Two of these strips stand across the inside of a belt tray, one at each end of five slots, and hold the four dividers between them. That makes 4,000 a year. Heights are from the tray's floor, lengths from the strip's middle.

- Dividers: 3 mm boards at ±29 and ±87 mm. Each is cut away from its top down to a seat at 25 mm, where the strip sits on it.
- The room between the side liners is 286 mm, less about 1 mm when sheets run thick.
- Suede of 0.5 mm is folded over the strip's top and down both faces.
- On one of the two strips, a ramp leans against the face, and its upper edge reaches 50.7 mm. The covered top should hide that edge.
- A hand may push with 50 N between two dividers. Glued neighbours hold the strip's ends.

The strip is 3 mm MDF, 284.6 mm long, so it still goes in when the room shrinks. Its height is 50.5 mm. With suede on top it reaches 51 mm and just covers the ramp's edge.

The dividers are open at the top, so the strip's four notches open at the bottom and end at 25 mm. They are 3.4 mm wide for 3 mm board. A 2.5 mm chamfer at each mouth helps four joints to start at once. A router can't cut a square inside corner, so a 3 mm slot runs across the end of each notch and leaves the seat flat.

Above a notch, 25.5 mm of board remains. If the whole bending moment of a 50 N push fell there, the stress would be (50 × 58/4)/(25.5 × 3²/6) = 19 MPa, against about 23 for thin MDF.

The four notches are one routine repeated at 58 mm pitch, and the outline follows. The strip is symmetrical, so both places take the same piece.

The model, in CadQuery:

```python
"""Rail core."""

from math import copysign
import cadquery as cq

LENGTH = 300
SLOTS = 5
RAIL_HEIGHT = 51  # rear strip and cross wall, above the floor
WALL = 4  # MDF inside the walls
BOARD = 3  # MDF inside base, rails, dividers and ramp
CARD = 1  # card inside and behind the liners
SKIN = 0.5  # leather and suede
NOTCH = 25  # rails and dividers seat on each other at this height
CROSSCUT = 3  # slot across a notch's end, which leaves its seat flat
LEAD_IN = 2.5  # chamfer at a notch's mouth
PLAY = 0.4  # round the base, at the ends of the insert's suede, and in a notch
CORE_PLAY = 1.4  # the boards of rails and ramp are this much shorter than their room, for thick stock and glue
BOX_LENGTH = LENGTH - 2 * SKIN
COVERED = BOARD + 2 * SKIN
PAD = CARD + 2 * SKIN
OPEN_LENGTH = BOX_LENGTH - 2 * (WALL + SKIN)
IN_LENGTH = OPEN_LENGTH - 2 * PAD
RAIL_LENGTH = IN_LENGTH - CORE_PLAY
DIVIDERS = [(i - SLOTS / 2) * (IN_LENGTH + COVERED) / SLOTS for i in range(1, SLOTS)]


def notch(x, mouth):
    """One half of a halving joint, from its mouth to its seat."""
    width = BOARD + PLAY
    return (
        cq.Workplane("XY")
        .moveTo(x, (mouth + NOTCH) / 2)
        .rect(width, abs(mouth - NOTCH))
        .extrude(BOARD)
        .moveTo(x, NOTCH + copysign(CROSSCUT / 2, mouth - NOTCH))
        .slot2D(width + CROSSCUT, CROSSCUT)
        .extrude(BOARD)
        .moveTo(x, mouth)
        .polygon(4, width + 2 * LEAD_IN)
        .extrude(BOARD)
    )


rail = cq.Workplane("XY").box(
    RAIL_LENGTH, RAIL_HEIGHT - SKIN, BOARD, centered=(True, False, False)
)
for y in DIVIDERS:
    rail = rail.cut(notch(y, 0))

result = rail
```
